An action camera looks straight down through a drone's floor. Design the frame that holds it on its vibration dampers; 60 a year.

Datum: centre of the camera body's underside, x left, y aft, z up, in mm. The body is 71 wide, 55 long and 27 high, with a lens 7 deep beneath it. It weighs 150 g and goes in from above.

Its mount is two fingers, 3 thick, centred at x = ±3.2, rounded to radius 7.5 about a cross hole at y = 37, z = 13.5. An M5 x 25 screw with a locking nut, 8 across flats, clamps them, and only one tool will fit in there.

Four silicone dampers of 1 N/mm each end at z = 5, with M3 threads at (±45, -20) and (±45, 30). The frame may not touch the camera elsewhere. Keep the suspended mass under 30 Hz.

The camera hangs by its two fingers alone, so the frame is a U, 3 mm thick and open at the front. Its cut-out leaves 3 mm on each side of the body and 2 mm behind, and the camera drops in from above.

The cross-piece behind carries three fingers, between which the camera's two fit in slots 3.4 mm wide. The M5 screw bends them shut. A hexagon pocket on the -x side holds the nut, so one key tightens the joint.

The dampers add up to 4 N/mm. With a frame this light the suspended mass is about 168 g, which would ride at 25 Hz if the frame were rigid. In PA12, at 1,700 MPa, it gives too: for each newton at the camera's middle the dampers yield 0.26 mm, the bending of the side arms adds 0.15 mm, the twist of the cross-piece 0.21 mm and its bending 0.08 mm. That leaves 1.4 N/mm, so the camera rides up and down at about 15 Hz, still under 30.

Fingers, pocket and frame in one piece would take several set-ups to mill. Printed in PA12 they come out together, and nylon fingers can flex under the screw without cracking. The dampers' screws pass through 3.4 mm holes, 6 mm in from the frame's sides.

The part in CadQuery (millimetres):

```python
"""Camera cradle. In the camera's coordinates: a frame on four dampers, with the three fingers of the camera's mount."""

import math

import cadquery as cq

PLAY = 0.3  # round printed pieces
LOWER_Z = 364
LOWER_T = 3
DECK_Z = LOWER_Z + LOWER_T
DAMPER_H = 15
CAMERA_AT = (0, -160, 377)
CAMERA = (71, 55, 27)
FINGER_Y, FINGER_R, FINGER_T, FINGER_PITCH, FINGERS_OUT = 37, 7.5, 3, 6.4, 8.8  # two-finger camera mount; its M5 screw bends the fingers shut
CRADLE_T, CRADLE_DAMPERS = 3, [(x, y) for x in (-45, 45) for y in (-20, 30)]
CLEAR = {2.5: 2.9, 3: 3.4, 4: 4.5, 5: 5.5}
LOCK_NUT = {3: (5.5, 2.4, 4), 5: (8, 4.7, 6.2)}  # M3 to ISO 10511, M5 to ISO 7040: flats, height of the hexagon, height in all

z, pivot = DECK_Z + DAMPER_H - CAMERA_AT[2], (FINGER_Y, CAMERA[2] / 2)
x, y0 = CRADLE_DAMPERS[-2]

frame = (
    cq.Workplane("XY", origin=(0, y0 - 6, z))
    .box(2 * x + 12, FINGER_Y + 17 - y0 + 6, CRADLE_T, centered=(True, False, False))
    .edges("|Z")
    .fillet(4)
)
opening = (
    cq.Workplane("XY", origin=(0, 2 - CAMERA[1] * 1.5, z))
    .box(CAMERA[0] + 6, 2 * CAMERA[1], CRADLE_T, centered=(True, False, False))
    .edges("|Z")
    .fillet(2)
)

foot = pivot[1] - z - 1
fingers = (
    cq.Workplane("YZ", origin=(0, *pivot))
    .moveTo(-FINGER_R, 0)
    .lineTo(-FINGER_R, -foot)
    .lineTo(FINGER_R, -foot)
    .lineTo(FINGER_R, 0)
    .threePointArc((0, FINGER_R), (-FINGER_R, 0))
    .close()
    .moveTo(0, 0)
    .circle(CLEAR[5] / 2)
    .extrude(FINGERS_OUT, both=True)
)
gaps = (
    cq.Workplane("XY", origin=(0, FINGER_Y, z))
    .pushPoints([(k * FINGER_PITCH / 2, 0) for k in (-1, 1)])
    .box(FINGER_PITCH - FINGER_T, 2 * FINGER_R + 1, 3 * FINGER_R, centered=(True, True, False))
)

# a pocket holds the nut
flat = (LOCK_NUT[5][0] + PLAY) / 2
corner = flat / math.cos(math.pi / 6)
pocket = (
    cq.Workplane("YZ", origin=(-FINGERS_OUT, *pivot))
    .circle(FINGER_R - 0.5)
    .moveTo(0, corner)
    .lineTo(-flat, corner / 2)
    .lineTo(-flat, -corner / 2)
    .lineTo(0, -corner)
    .lineTo(flat, -corner / 2)
    .lineTo(flat, corner / 2)
    .close()
    .extrude(-4)
)

damper_holes = (
    cq.Workplane("XY", origin=(0, 0, z))
    .pushPoints(CRADLE_DAMPERS)
    .circle(CLEAR[3] / 2)
    .extrude(CRADLE_T)
)

result = frame.cut(opening).union(fingers).cut(gaps).union(pocket).cut(damper_holes)
```
